Design a housing for the rotor bearings of a plastic granulator. The same piece serves both ends, so we need 600 a year. Take the chamber wall's outer face as datum, outward positive.

- Wall: 100 mm bore, four M10 threads on a 130 mm square. The housing must pass a 232 mm hole in a sheet panel.
- Bearing: 50 × 90 × 23 mm, greased through a groove round its outer ring. At one end it starts 6 mm out and is held; at the other it must float 1.5 mm each way.
- Seal: 60 × 80 × 8 mm, on the chamber side of the bearing, shielded from regrind dust.
- Cap: 132 mm across, four M8 on an 80 mm square, seated 32 mm out.
- Grease inlet: M8 × 1, from the top, 20 mm out.

The radial load reaches 9 kN in a blow.

Seal seat, bearing seat and spigot must share one axis, so I want a stiff round body turned all over. Grey iron, cast with its bore, leaves little to remove and damps blows.

The bearing bore is 90 mm, from 6 to 32 mm out. That is 26 mm for a 23 mm bearing, which gives the float of 1.5 mm each way; at the held end the cap's spigot can take up the difference. The 80 mm seal bore lies behind it and ends at a 2 mm lip with a 62 mm hole, which shields the seal.

The flange is 226 mm across and 12 mm thick, inside the 232 mm hole. The load acts at most 20.5 mm from the wall: 9,000 × 0.0205 = 185 N m, under 1 kN on any of the four screws.

The boss is 132 mm, like the cap. Its M8 holes keep 7.6 mm of iron to the bearing bore. A 6 mm drilling leads from the inlet to the bearing's groove.

CAD program (FreeCAD, mm):

```python
"""Bearing housing: z (UP) runs outward from the chamber wall's outer face, and y (REAR) points to the top once it is mounted."""

import FreeCAD as App
import Part
from FreeCAD import Vector

SIDES = (-1, 1)
REAR = Vector(0, 1, 0)
UP = Vector(0, 0, 1)


def stepped(start, *steps):
    """Turned shape along z, from start through steps of (diameter, end)."""
    points = [Vector(0, 0, start)]
    for d, end in steps:
        points += [Vector(d / 2, 0, points[-1].z), Vector(d / 2, 0, end)]
    points += [Vector(0, 0, points[-1].z), points[0]]
    section = Part.Face(Part.makePolygon(points))
    return section.revolve(Vector(0, 0, 0), UP, 360)


def drill(part, places, way, d, depth, start=0):
    """Holes in the part, from start to depth below each place, which faces the given way."""
    return part.cut([Part.makeCylinder(d / 2, depth - start, place - way * depth, way) for place in places])


def rims(part, d, *heights):
    """The round edges of that diameter at those heights."""
    return [e for e in part.Edges if isinstance(e.Curve, Part.Circle) and abs(2 * e.Curve.Radius - d) < 0.1 and any(abs(e.Curve.Center.z - z) < 0.01 for z in heights)]


CLEAR = {4: 4.5, 5: 5.5, 6: 6.6, 8: 9, 10: 11}
EDGE = 0.5
LEAD_IN = 1
PAD_X = 165
SPIGOT_D = 100  # the wall's bore, H7; the spigot itself is made smaller
FLANGE_PITCH = 130  # square of the bearing housing's screws
HOUSING_D, HOUSING_FLANGE, BOSS_D, HOUSING_H, SPIGOT_L = 226, 12, 132, 32, 6
FLANGE_R, BOSS_R, HOUSING_SPIGOT_D = 4, 2, SPIGOT_D - 0.02
CAP_T = 10
CAP_PITCH = 80
CAP_TAP = 20
BEARING_D = 90
BEARING_X = 171
SEAL_BORE = 60
SEAL_D = 80
SEAL_LIP = 2
LIP_D = SEAL_BORE + 2
NIPPLE_Z, NIPPLE_SINK, NIPPLE_SEAT, NIPPLE_TAP, GREASE_D = 20, 1, 12, 10, 6
BEARING_SEAT = BEARING_X - PAD_X
PORTS_AT = [Vector(0, BOSS_D / 2 - NIPPLE_SINK, NIPPLE_Z)]
HOUSING_SCREWS = [Vector(u * FLANGE_PITCH / 2, v * FLANGE_PITCH / 2, HOUSING_FLANGE) for u in SIDES for v in SIDES]
CAP_SCREWS = [Vector(u * CAP_PITCH / 2, v * CAP_PITCH / 2, HOUSING_H + CAP_T) for u in SIDES for v in SIDES]

housing = stepped(-SPIGOT_L, (HOUSING_SPIGOT_D, 0), (HOUSING_D, HOUSING_FLANGE), (BOSS_D, HOUSING_H))
housing = housing.makeFillet(FLANGE_R, rims(housing, HOUSING_D, HOUSING_FLANGE))
housing = housing.makeFillet(BOSS_R, rims(housing, BOSS_D, HOUSING_FLANGE))
housing = housing.cut(stepped(-SPIGOT_L, (LIP_D, SEAL_LIP - SPIGOT_L), (SEAL_D, BEARING_SEAT), (BEARING_D, HOUSING_H)))
housing = housing.makeChamfer(LEAD_IN, rims(housing, SPIGOT_D, -SPIGOT_L) + rims(housing, SEAL_D, BEARING_SEAT) + rims(housing, BEARING_D, HOUSING_H))
housing = housing.makeChamfer(EDGE, rims(housing, HOUSING_D, 0) + rims(housing, BOSS_D, HOUSING_H))
housing = drill(housing, HOUSING_SCREWS, UP, CLEAR[10], HOUSING_FLANGE)
housing = drill(housing, CAP_SCREWS, UP, 8, CAP_T + CAP_TAP)
housing = drill(housing, PORTS_AT, REAR, NIPPLE_SEAT, 0, -2 * NIPPLE_SINK)
housing = drill(housing, PORTS_AT, REAR, 8, NIPPLE_TAP)
housing = drill(housing, PORTS_AT, REAR, GREASE_D, (BOSS_D - BEARING_D) / 2)  # to the bearing's grease groove

result = housing
Part.show(result)
```
